This gear is the last reduction in a slow traction drive, 30 to 1, and half of a hand clutch. Its axis is the datum, with x = 0 at the middle of the mesh.

The worm is C45 steel, single start, right-handed, module 2, pitch diameter 23.8, root 18.8, lead angle 4.8 degrees, 42 mm away. The gear turns freely on a 15.95 mm journal between a shoulder at x -10.1 and a circlip at x 6.1, and may float 0.3 mm.

A sliding sleeve engages from the shoulder side. It has 36 jaws, 4 high, on a ring 38 to 45 across, and must find its place within 7 mm of travel on wheels rolling at 77.5 mm.

Torque is 3 N m, 6 at the current limit, at 6.4 rpm in grease. Other gearing leaves a radius of 33 mm free. We build 300 drives a year.

At 3 N m the teeth carry 3 / 0.0301 = 100 N, and 200 N at the limit. Teeth cut straight across would touch the round worm only near the middle of the face. I therefore give the 12 mm rim a throat of 9.9 mm radius, which clears the worm's root by 0.5, and teeth that wrap the worm.

The tooth form is generated by a thread 1 mm larger than the worm. This keeps the load off the tooth ends when the wheel floats. The outside is 65 mm, within the free radius.

Phosphor bronze runs well on steel and directly on the journal, so the 16 mm bore needs no bush. The blank is turned, then the jaws are milled on an indexer and the teeth are hobbed.

The 36 jaws repeat every 10 degrees, or 6.8 mm of travel. Their tips are pointed to slip into the gaps, and the flanks below are square to carry torque. The jaw ring is 37 to 46 across and overlaps the sleeve's on both sides.

The part in build123d (millimetres):

```python
"""Worm wheel. Its axis is z here: z stands for the brief's x, with 0 at the middle of the mesh and the jaws toward -z."""

import math
from build123d import *

LEAD_IN = 0.5
STAGE_2 = dict(module=2, teeth=30, helix=4.8, centres=42, face=12, length=28)  # 30 : 1, self-locking
BACKLASH = 0.06
WORM_WHEEL_D = 65
HOB_OVERSIZE, HOB_CORNER = 1, 0.38  # on the worm's diameter, which keeps the load off the teeth's ends as the wheel floats; its tip radius, in modules
FREE_D = 16
JAWS = 36
JAW_ANGLE = 4.6
JAW_D = (38, 45)
JAW_H = 4
JAW_X = -10
JAW_POINT, JAW_LAND = 60, 0.2  # pointed jaws find their gaps within 3.4 of travel; their square flanks then carry the torque
WHEEL_JAW_D = (JAW_D[0] - 1, JAW_D[1] + 1)  # the wheel's jaws overlap the sleeve's on both sides
LOW = (Align.CENTER, Align.CENTER, Align.MIN)
X, Y, Z = Vector(1, 0, 0), Vector(0, 1, 0), Vector(0, 0, 1)


def sin(degrees):
    return math.sin(math.radians(degrees))


def cos(degrees):
    return math.cos(math.radians(degrees))


def tan(degrees):
    return math.tan(math.radians(degrees))


def frame(point, z_dir=Z, x_dir=None):
    return Plane(point, x_dir or (Y if abs(Vector(z_dir).X) > 0.9 else X), z_dir).location


def facing(z_dir, *points):
    """Places on a face that looks along z_dir."""
    return Locations(*[frame(p, z_dir) for p in points])


def stepped(*steps):
    """(radius, z) along a turned face, from (diameter, from, to, chamfer at from, chamfer at to); a bore's chamfers are negative."""
    points = []
    for d, z0, z1, *ends in steps:
        c0, c1 = ends or (0, 0)
        points += [(d / 2 - c0, z0), (d / 2, z0 + abs(c0))] if c0 else [(d / 2, z0)]
        points += [(d / 2, z1 - abs(c1)), (d / 2 - c1, z1)] if c1 else [(d / 2, z1)]
    return [p for p, q in zip(points, [None] + points) if p != q]


def turned(outside, inside=None):
    """The half section of a turned piece."""
    with BuildSketch(Plane.XZ) as half:
        Polygon(*outside, *(inside or [(0, outside[0][1]), (0, outside[-1][1])])[::-1], align=None)
    return half.sketch


def pitch_d(stage):
    return stage["module"] * stage["teeth"] / cos(stage["helix"])


def throat_r(stage):
    return stage["centres"] - pitch_d(stage) / 2 - stage["module"]


def throated_blank(stage, outside):
    """The half section of a rim that wraps its worm, its middle at z = 0."""
    half = stage["face"] / 2
    with BuildSketch(Plane.XZ) as section:
        Polygon((0, -half), *stepped((outside, -half, half, LEAD_IN, LEAD_IN)), (0, half), align=None)
        with Locations((stage["centres"], 0)):
            Circle(throat_r(stage), mode=Mode.SUBTRACT)
    return section.sketch


def enveloping_gap(stage, outside):
    """One tooth gap of a throated wheel, on the x axis: what a hob of the worm's form sweeps out as the two turn together."""
    m, pitch = stage["module"], pitch_d(stage) / 2
    worm, advance, corner = stage["centres"] - pitch, pitch / stage["teeth"], HOB_CORNER * m  # advance: the worm's lead for each radian
    hob = worm + HOB_OVERSIZE / 2
    rise, flank_end = advance * hob / worm, hob + 1.25 * m - corner * (1 - sin(20))  # the hob is set to the worm's lead angle
    half_width = lambda r: math.pi * advance / 2 + BACKLASH * m / 2 + (hob - r) * tan(20)
    tip = [(flank_end + corner * (sin(a) - sin(20)), half_width(flank_end) + corner * (cos(a) - cos(20)), a) for a in (20, 35, 50, 70, 90)]

    def cut_by(r, width, angle, side, z):
        """Where a point of the hob's profile touches the wheel at the level z: its normal then runs through the pitch point."""
        wrap = math.asin(z / r)
        x = pitch + hob - r * math.cos(wrap)
        y = (pitch - x) * cos(angle) / (side * sin(angle) * math.cos(wrap) + cos(angle) * rise * z / r**2)
        return Vector(x, y).rotate(Axis.Z, math.degrees((side * width + rise * wrap - y) / pitch))

    curve = lambda points: Edge.make_spline(points, parameters=list(range(len(points))))
    with BuildPart() as gap:
        for z in ((stage["face"] + 1) * k / 6 for k in range(-3, 4)):
            start = math.hypot(pitch + hob - outside / 2, z)
            flank = [(r, half_width(r), 20) for r in (start + (flank_end - start) * k / 5 for k in range(6))]
            left, right = ([cut_by(*p, side, z) for p in flank] for side in (-1, 1))
            with BuildSketch(Plane.XY.offset(z)):
                with BuildLine():
                    add([curve(left), curve([cut_by(*p, side, z) for side in (-1, 1) for p in tip[::-side]]), curve(right[::-1])])
                    Line(right[0], left[0])
                make_face()
        loft()
    return gap.part


def pointed_jaw(ring):
    """One jaw of the clutch, on the x axis: radial flanks under a roof."""
    reach, eaves = ring[1] / 2 + 1, JAW_LAND / 2 + JAW_H * tan(JAW_POINT / 2)
    with BuildPart() as jaw:
        with BuildSketch():
            Polygon((0, 0), (reach, -reach * tan(JAW_ANGLE / 2)), (reach, reach * tan(JAW_ANGLE / 2)), align=None)
            Circle(ring[1] / 2, mode=Mode.INTERSECT)
            Circle(ring[0] / 2, mode=Mode.SUBTRACT)
        extrude(amount=JAW_H)
        with BuildSketch(Plane.YZ):
            Polygon((-eaves, 0), (eaves, 0), (JAW_LAND / 2, JAW_H), (-JAW_LAND / 2, JAW_H), align=None)
        extrude(amount=reach, mode=Mode.INTERSECT)
    return jaw.part


half = STAGE_2["face"] / 2
with BuildPart() as wheel:  # throated: its flanks wrap the worm across the whole face
    revolve(throated_blank(STAGE_2, WORM_WHEEL_D), Axis.Z)
    with PolarLocations(0, STAGE_2["teeth"], 180 / STAGE_2["teeth"]):
        add(enveloping_gap(STAGE_2, WORM_WHEEL_D), mode=Mode.SUBTRACT)
    with Locations((0, 0, JAW_X)):
        Cylinder(WHEEL_JAW_D[1] / 2, -half - JAW_X, align=LOW)
    with facing(-Z, (0, 0, JAW_X)), PolarLocations(0, JAWS):
        add(pointed_jaw(WHEEL_JAW_D))
    revolve(turned(stepped((FREE_D, JAW_X, half, -0.3, -0.3))), Axis.Z, mode=Mode.SUBTRACT)

result = wheel.part
```
